At the top of a robot leg's swivel, a fixed lug must hold the inner ring of a needle bearing, and an angle sensor inside it. Heights are from the lug's top face, on the swivel axis, in mm.

- Lug: 17 thick, 32 bore, with three M4 threads on a 46 circle.
- Inner ring: 25 x 30 x 17, from 36 to 19 below. It must go in and out from above, through the lug, with the leg in place.
- Radial load on the ring: 2.6 kN.
- Sensor: a case 15.9 across and 13.5 long, its face 35.5 below. A stalk 6.9 across runs up from it and ends in a socket 10 above, which must stay reachable.
- Eight are made in a year, for indoor use.

Everything lies on one axis, so the cap is turned from bar. The order of diameters lets it drop in from above: a 25 mm journal for the ring, a 29 mm shoulder that stops it, a pilot that fits the 32 mm bore, and a 58 mm rim on top. The ring is pressed on first, and at 30 mm it passes through the lug with the cap.

The pilot takes the radial load, so three countersunk M4 in the rim only hold the cap down. The ring's middle is 8.5 mm below the shoulder; 2600 x 8.5 N mm bends the journal there to about 15 MPa. 7075-T6 carries that easily and gives a firm seat for the press fit.

The sensor sits in a 16 mm bore from below, which leaves 4.5 mm of wall. A 7 mm hole takes its stalk up through a low dome, flush with the socket.

CAD program (CadQuery, mm):

```python
"""Swivel cap. Z runs up the swivel axis, and the lug's top face is at Z = 277."""

import math
import cadquery as cq

LEAD_IN = 0.5
SEAT = 0.02
CLEARANCE = {3: 3.4, 4: 4.5, 5: 5.5, 6: 6.6, 8: 9}
COUNTERSINK = 2.24  # times the thread, ISO 10642
UPPER_LUG = (260, 277)
NECK_TOP = 258
TOP_BEARING = (25, 42, 17)
CAP_D = 58
CAP_RIM = 4
CAP_DOME = (30, 10)
CAP_PILOT = 32
CAP_CIRCLE = 46
SENSOR_D = 16
SENSOR_L = 14
SENSOR_STALK = 7


def tangents(belt):
    """The straight runs of a belt: start, end, and the radius of the circle that follows."""
    circles = [(c[0], c[1], c[2] if len(c) > 2 else 0) for c in belt]
    runs = []
    for (x0, y0, r0), (x1, y1, r1) in zip(circles, circles[1:] + circles[:1]):
        heading = math.atan2(y1 - y0, x1 - x0) + math.asin((r0 - r1) / math.hypot(x1 - x0, y1 - y0))
        nx, ny = math.sin(heading), -math.cos(heading)
        runs.append(((x0 + r0 * nx, y0 + r0 * ny), (x1 + r1 * nx, y1 + r1 * ny), r1))
    return runs


def turned(profile):
    """A belt of (radius, z), revolved about Z."""
    runs = tangents(profile)
    sketch = cq.Workplane("XZ").moveTo(*runs[0][0])
    for (_, end, radius), after in zip(runs, runs[1:] + runs[:1]):
        sketch = sketch.lineTo(*end)
        if radius:
            sketch = sketch.tangentArcPoint(after[0], relative=False)
    return sketch.close().revolve(360, (0, 0), (0, 1))


def sunk(thread):
    return COUNTERSINK * thread


TOP_SEAT = NECK_TOP - TOP_BEARING[2]


def shaft_end(d, z, way):
    """The chamfered end of a round, for a profile that runs toward +z: way is -1 at its start and 1 at its end."""
    return [(d / 2 - LEAD_IN, z), (d / 2, z - way * LEAD_IN)][::-way]


CAP_TOP = UPPER_LUG[1] + CAP_DOME[1]
CAP_JOURNAL, CAP_SHOULDER = TOP_BEARING[0] + SEAT, TOP_BEARING[0] + 4
CAP_OUTSIDE = [*shaft_end(CAP_JOURNAL, TOP_SEAT, -1), (CAP_JOURNAL / 2, NECK_TOP), (CAP_SHOULDER / 2, NECK_TOP), (CAP_PILOT / 2 - 0.02, UPPER_LUG[0]), (CAP_PILOT / 2 - 0.02, UPPER_LUG[1]),
               (CAP_D / 2, UPPER_LUG[1]), (CAP_D / 2 - 1, UPPER_LUG[1] + CAP_RIM - 1, 1), (CAP_DOME[0] / 2 + 2, UPPER_LUG[1] + CAP_RIM + 1, -1), (4, CAP_TOP - 14, 14), (SENSOR_STALK / 2, CAP_TOP)]
CAP_INSIDE = [(SENSOR_STALK / 2, TOP_SEAT + SENSOR_L), (SENSOR_D / 2, TOP_SEAT + SENSOR_L), (SENSOR_D / 2, TOP_SEAT)]


def make_swivel_cap():
    """The top bearing's inner ring is pressed on against its shoulder, and slides into the needles with it."""
    return (
        turned(CAP_OUTSIDE + CAP_INSIDE)
        .copyWorkplane(cq.Workplane("XY", origin=(0, 0, UPPER_LUG[1] + CAP_RIM)))
        .polarArray(CAP_CIRCLE / 2, 0, 360, 3)
        .cskHole(CLEARANCE[4], sunk(4), 90)
    )


result = make_swivel_cap()
```
